All tools of a wire-laying head hang on one plate, which a short vertical axis lifts. Measure across from the middle and up from the lower end of the rail in front, in mm.

Behind it:
- Guide risers with M3 screws at ±32 and ±52; 12.5, 27.5, 92.5 and 107.5 up.
- Nut housing with M4 threads at ±18; 29 and 41 up.
- The lift's motor bracket passes 1 mm behind the plate, as far out as ±30.

In front:
- A 12 mm wide rail on the middle, M3 screws at 5, 30 and 55 up.
- Air cylinder: M3 screws at ±8.5, 117 up.
- Cutter base: M4 screws at 47 to the right, seen from in front; 20 and 38 up.
- Wire clamp, 24 wide: M4 threads at ±6, 165 up.

The lift peaks at 1080 N; the cutter pushes 39 N, 58 mm in front. One per machine, 30 a year.

Everything here bolts to two parallel faces, so a milled plate of 6061-T6 does the job in two set-ups. At 120 x 175 x 10 mm it weighs about 0.5 kg, which suits a part that is lifted for every card.

The width takes in the outer riser screws at ±52. Above 125 mm only the wire clamp's two screws are left, so both upper corners are cut away.

Ten millimetres lets the front tools screw straight into through threads, M3 and M4. The riser and nut screws enter from the front, with their heads sunk so that tools can lie over them.

The clamp's two screws must come from behind, where the motor bracket passes with 1 mm to spare. Their 4 mm heads therefore sit in counterbores 4.5 mm deep.

The model, in FreeCAD:

```python
"""Head plate. x points to the front, y to the right as seen from there, and z up.
The lower end of the rail in front is at z = 40, and the plate's front face at x = -40."""

import FreeCAD as App
import Part
from FreeCAD import Vector

CLEARANCE = {3: 3.4, 4: 4.5, 5: 5.5, 6: 6.6, 8: 9, 10: 11, 12: 13.5}
COUNTERBORE = {3: 6.5, 4: 8, 5: 10, 6: 11, 8: 15, 10: 18, 12: 20}


class SMALL:  # MGN12 rails, MGN12C blocks, 1205 ball screw, 100 W servo of 40 square with brake
    rail_pitch = 25
    block_holes = (7.5, 10)
    block_screw = 3
    block_at = 40
    nut_at = -5
    flange = (40, 30, 8)
    bolt = 4
    housing = (24, 48)
    housing_holes = (6, 18)


Z_HEAD = 1260  # middle of the Z blocks as drawn


class Z:
    rails = (-42, 42)
    plate = 10
    sunk = 6


Z_TABLE = 1160
PLATE_BACK = -50
PLATE_FACE = PLATE_BACK + Z.plate
HEAD_W, HEAD_Z = 120, (40, 215)
SLIDE_RAIL_Z = (40, 100)
SLIDER_TOP = 120


class CYLINDER:  # free-mount cylinder of 10 bore
    rod = 16
    holes = (8.5, 10)


class FLOATING:  # floating joint between that cylinder's rod and the slider
    l = 16
    rod = 5


CUTTER_SCREWS = (47, (60, 78))
CLAMP_Z = (195, 215)
CLAMP_SCREW_Y = 6
RIGHT, LEFT = Vector(1, 0, 0), Vector(-1, 0, 0)


def both(size, about=0):
    return (about - size, about + size)


def spots(x, ys, zs):
    """Places at every combination of these y and z."""
    return [Vector(x, y, z) for y in ys for z in zs]


def mirrored(half):
    return [*half, *((-a, b) for a, b in reversed(half))]


SLIDE_RAIL_SCREWS = spots(PLATE_FACE, [0], range(SLIDE_RAIL_Z[0] + 5, SLIDE_RAIL_Z[1], SMALL.rail_pitch))
CUTTER_BOLTS = spots(PLATE_FACE, [CUTTER_SCREWS[0]], CUTTER_SCREWS[1])
CLAMP_BOLTS = spots(PLATE_BACK, both(CLAMP_SCREW_Y), [sum(CLAMP_Z) / 2])
FORCE_CYLINDER_Z = SLIDER_TOP + FLOATING.l - FLOATING.rod + CYLINDER.rod
CYLINDER_SCREWS = spots(PLATE_FACE, both(CYLINDER.holes[0]), [FORCE_CYLINDER_Z + CYLINDER.holes[1]])


def carriage_screws(axis, kit):
    """The screws through an axis's carriage, on its outer face: into the blocks, into the nut housing."""
    middle = Z_HEAD - Z_TABLE
    blocks = spots(PLATE_FACE,
                   [v + dv for v in axis.rails for dv in both(kit.block_holes[1])],
                   [u + du for u in both(kit.block_at, middle) for du in both(kit.block_holes[0])])
    housing_z = middle + kit.nut_at - kit.flange[2] - kit.housing[0] / 2
    housing = spots(PLATE_FACE, both(kit.housing_holes[1]), both(kit.housing_holes[0], housing_z))
    return blocks, housing


def drill(shape, diameter, places, depth, way=LEFT):
    """Holes from these places into the shape, along way."""
    return shape.cut([Part.makeCylinder(diameter / 2, depth, place, way) for place in places])


def tap(shape, size, places, depth):
    """Threads at their major diameter."""
    return drill(shape, size, places, depth)


def clear(shape, size, places, depth, sunk, way=LEFT):
    shape = drill(shape, CLEARANCE[size], places, depth, way)
    return drill(shape, COUNTERBORE[size], places, sunk, way)


def axis_carriage(shape, axis, kit):
    """The counterbored holes of an axis's carriage."""
    blocks, housing = carriage_screws(axis, kit)
    shape = clear(shape, kit.block_screw, blocks, axis.plate, axis.sunk)
    return clear(shape, kit.bolt, housing, axis.plate, kit.bolt + 1.5)


side, (low, high) = HEAD_W / 2, HEAD_Z
points = [Vector(PLATE_BACK, y, z) for y, z in mirrored([(side, low), (side, high - 50), (side - 35, high)])]
plate = Part.Face(Part.makePolygon(points + points[:1])).extrude(Vector(Z.plate, 0, 0))
plate = axis_carriage(plate, Z, SMALL)
plate = tap(plate, 3, SLIDE_RAIL_SCREWS + CYLINDER_SCREWS, Z.plate)
plate = tap(plate, 4, CUTTER_BOLTS, Z.plate)
plate = clear(plate, 4, CLAMP_BOLTS, Z.plate, 4.5, RIGHT)

result = plate
Part.show(result)
```
